- Job: join a rover's dish antenna, by its rim, to the small actuator that turns it.
- Datum: the face where the actuator's output begins, with its axis as the centre line. Fixed parts end 0.5 mm behind that face.
- On the output sits a steel hub, a hexagon 19 mm across flats and 16 mm long, which belongs inside this part. An M4 cap screw with a 7 mm head enters the hub from the side, 8 mm from the datum, and must stay reachable.
- An 8 mm plug stands in the output's tip and reaches to 23 mm from the datum. It is bonded in this part, so that it mates as the output slides into the hub. Its cable enters the dish through a 10 mm hole in the rim.
- The dish is an aluminium pan, 216 mm across and 36 mm deep over its cover. Its centre is 126 mm from the datum, and the actuator's axis meets the rim at mid-depth.
- Loads: 6 N m of torque; the dish weighs about 10 N.
- Weather: sun and rain. Number: two a year.

One end must fit a hexagon and the other a curved rim, with a plug between. Printed in PA12, all of that comes in one piece and needs no set-ups, which suits two a year.

The body is a 32 mm round, so it stays within the dish's 36 mm depth. Its far end is hollowed to a 108.1 mm radius and bonded to the rim. The joint is small but enough: 6 N m over a 32 mm circle gives about 1 MPa of shear, and the dish's weight, 108 mm away, adds about 0.3 MPa.

The hexagon pocket is 19.3 mm across flats and 16 mm deep, and the steel hub is bonded in it. The metal takes the wear of the output, and the six flats pass the torque to the nylon. Almost 5 mm of wall is left at the corners. An 8.3 mm hole leads the plug on through the hollow into the dish. The plug is bonded in the 1.9 mm of nylon between pocket and hollow, which also keeps rain out of the dish. Paint keeps the sun off the nylon. A 7.6 mm hole in the side lets the M4 screw's head through to the hub, so that it clamps on metal.

The part in build123d (millimetres):

```python
"""Dish saddle."""

from functools import cache
from build123d import *

HEAD = {2: (3.8, 2), 2.5: (4.5, 2.5), 3: (5.5, 3), 4: (7, 4), 5: (8.5, 5), 6: (10, 6), 8: (13, 8)}  # ISO 4762
BOND = 0.2  # a bonded tube or spigot is this much under its socket
PRINTED = 0.3  # play of a seat in sintered nylon
PLUG_D = 8
SHORT_PLUG_L = 12
PLUG_IN = 5
SMALL_OUT = 16
HUB_FLATS = 19
DISH_NECK_L = 86
DISH_D = 216
DISH_T = 36
DISH_OUT = 212
BASE = (Align.CENTER, Align.CENTER, Align.MIN)
CUT = Mode.SUBTRACT
UP = (0, 0, 1)


def frame(at, z, x=None):
    """A place whose z axis points along z."""
    return Plane(origin=at, z_dir=z, x_dir=x).location


def hexagon(flats, plane=Plane.XY):
    """A sketch of a hexagon with a flat toward +x."""
    with BuildSketch(plane) as sketch:
        RegularPolygon(flats / 2, 6, major_radius=False, rotation=30)
    return sketch.sketch


def rod(d, start, along, length, mode=Mode.ADD):
    """A cylinder from a point along a direction, in the piece being built."""
    with Locations(frame(start, along)):
        Cylinder(d / 2, length, align=BASE, mode=mode)


def point(place, x=0, y=0, z=0):
    return tuple((place * Pos(x, y, z)).position)


def way(place, x=0, y=0, z=1):
    return tuple((place * Pos(x, y, z)).position - place.position)


HUB_CLAMP = SMALL_OUT / 2
PLUG_OUT = SHORT_PLUG_L - PLUG_IN
PLUG_SEAT = PLUG_D + PRINTED


def hub_pocket(place, r):
    """The pockets for a small hub and the plug behind it, and a hole that takes its screw's head, in the piece being built."""
    extrude(hexagon(HUB_FLATS + PRINTED, Plane(place)), amount=SMALL_OUT, dir=way(place), mode=CUT)
    rod(PLUG_SEAT, point(place, z=SMALL_OUT), way(place), PLUG_OUT, CUT)
    rod(HEAD[4][0] + 0.6, point(place, 0, 0, HUB_CLAMP), way(place, 1, 0, 0), r + SMALL_OUT, CUT)


SADDLE_L = DISH_OUT - DISH_NECK_L


@cache
def make_dish_saddle():
    with BuildPart() as saddle:
        rod(DISH_T - 4, (0, 0, 0), UP, SADDLE_L - DISH_D / 2 + 8)
        rod(DISH_D + BOND, (0, -DISH_T, SADDLE_L), (0, 1, 0), 2 * DISH_T, CUT)
        hub_pocket(Rot(0, 0, 90), DISH_T / 2 - 2)
    return saddle.part


result = make_dish_saddle()
```
